For a forearm crutch we need the cuff that steadies the arm below the elbow. It should swing freely fore and aft, so that it follows the arm.

The datum is its pivot at the top of the crutch's stem. The stem ends in a tongue 10 mm thick and 16 mm wide, rounded about the pivot, with a 4.5 mm cross hole. An M4 × 25 screw and a 5 mm high lock nut go through it. The forearm's middle lies 60 mm in front of the pivot. Arms with a sleeve are up to 75 mm thick, and the hand goes in from above.

When the wearer leans on the grip, the forearm presses back toward the pivot with about 65 N. The cuff touches skin and gets sweaty. Quantity: 120 a year, and the shape may change after the first users.

At 120 a year, with changes likely, a mould makes no sense, so the cuff is sintered in grey PA12 and used unpainted.

It is a band 3.5 mm thick and 40 high, bent to a ring 86.5 mm inside, which leaves a 75 mm arm some room. A gap of 12.5 mm at the front lets the ring spread a little. The band's ends turn outward there, so that neither end points at the arm. Square upper and lower edges would chafe the skin as the hand goes in and as the arm leans on the cuff. The band is therefore rounded to a radius of 1.5 mm along these edges and round its ends, inside and outside, which leaves 0.5 mm of its thickness flat.

Two cheeks, each 4.2 mm thick, straddle the tongue with 0.3 mm of play on each side. Together they are 19 mm wide, so screw and nut fit: 19 + 5 = 24 of 25 mm. The cheeks run into the back of the ring and end inside its thickness. The 65 N therefore passes straight from the arm into the pivot, without bending the ring's open sides.

The part in OpenSCAD (millimetres):

```openscad
// Forearm cuff.

$fn = 96;

M4_CLEARANCE = 4.5;
PRINT_PLAY = 0.3;
STEM_TONGUE = 10;
FORK_W = 19;
ARM_CUFF_R = 45;
ARM_CUFF_T = 3.5;
ARM_CUFF_H = 40;
ARM_CUFF_Y = -60;
ARM_CUFF_EDGE = 1.5;  // radius of the band's edges, which rub on skin
ARM_CUFF_CORNER = 4;
// one half of the band, as discs [x, y, radius]; a negative radius turns clockwise
ARM_CUFF = [[9, ARM_CUFF_Y - 55, 0], [12, ARM_CUFF_Y - 48, -4], [0, ARM_CUFF_Y, ARM_CUFF_R]];
eps = 0.01;

inner = STEM_TONGUE / 2 + PRINT_PLAY;

function span(a, b) = norm([b[0] - a[0], b[1] - a[1]]);

// The direction of the straight from one disc to the next.
function heading(a, b) = atan2(b[1] - a[1], b[0] - a[0]) - asin((b[2] - a[2]) / span(a, b));

// The length of that straight.
function reach(a, b) = sqrt(pow(span(a, b), 2) - pow(b[2] - a[2], 2));

function rim(disc, way) = [disc[0] + disc[2] * sin(way), disc[1] - disc[2] * cos(way), 0];

module rounded_section(size) {
    offset(r = ARM_CUFF_EDGE, $fn = 32)
        offset(delta = -ARM_CUFF_EDGE)
            square(size, center = true);
}

module band_section() {
    rounded_section([ARM_CUFF_T, ARM_CUFF_H]);
}

// A straight piece of the band along x.
module straight(from, to) {
    translate([from, 0, 0])
        rotate([90, 0, 90])
            linear_extrude(to - from)
                band_section();
}

// A round corner of the band's end, with its edges rounded too.
module end_corner() {
    rotate([90, 0, 0])
        rotate_extrude()
            intersection() {
                rounded_section([2 * ARM_CUFF_CORNER, ARM_CUFF_T]);
                translate([0, -ARM_CUFF_T])
                    square([2 * ARM_CUFF_CORNER, 2 * ARM_CUFF_T]);
            }
}

module band_end(length) {
    hull() {
        for (side = [-1, 1])
            translate([ARM_CUFF_CORNER, 0, side * (ARM_CUFF_H / 2 - ARM_CUFF_CORNER)])
                end_corner();
        straight(ARM_CUFF_CORNER, length + eps);
    }
}

module band() {
    tip = ARM_CUFF[0];
    bend = ARM_CUFF[1];
    ring = ARM_CUFF[2];
    way_in = heading(tip, bend);
    way_out = heading(bend, ring);

    // ring
    translate([ring[0], ring[1], 0])
        rotate([0, 0, way_out - 90])
            rotate_extrude(angle = 360 - 2 * way_out, $fn = 180)
                translate([ring[2], 0])
                    band_section();

    // flared ends
    for (side = [0, 1])
        mirror([side, 0, 0]) {
            translate(rim(tip, way_in))
                rotate([0, 0, way_in])
                    band_end(reach(tip, bend));
            translate([bend[0], bend[1], 0])
                rotate([0, 0, way_out + 90])
                    rotate_extrude(angle = way_in - way_out)
                        translate([-bend[2], 0])
                            band_section();
            translate(rim(bend, way_out))
                rotate([0, 0, way_out])
                    straight(-eps, reach(bend, ring) + eps);
        }
}

module fork() {
    for (x = [inner, -FORK_W / 2])
        translate([x, 0, 0])
            rotate([90, 0, 90])
                linear_extrude(FORK_W / 2 - inner)
                    difference() {
                        translate([-3.5, 0])
                            offset(r = 3)
                                offset(delta = -3)
                                    square([25, 30], center = true);
                        circle(d = M4_CLEARANCE);
                    }
}

union() {
    band();
    fork();
}
```
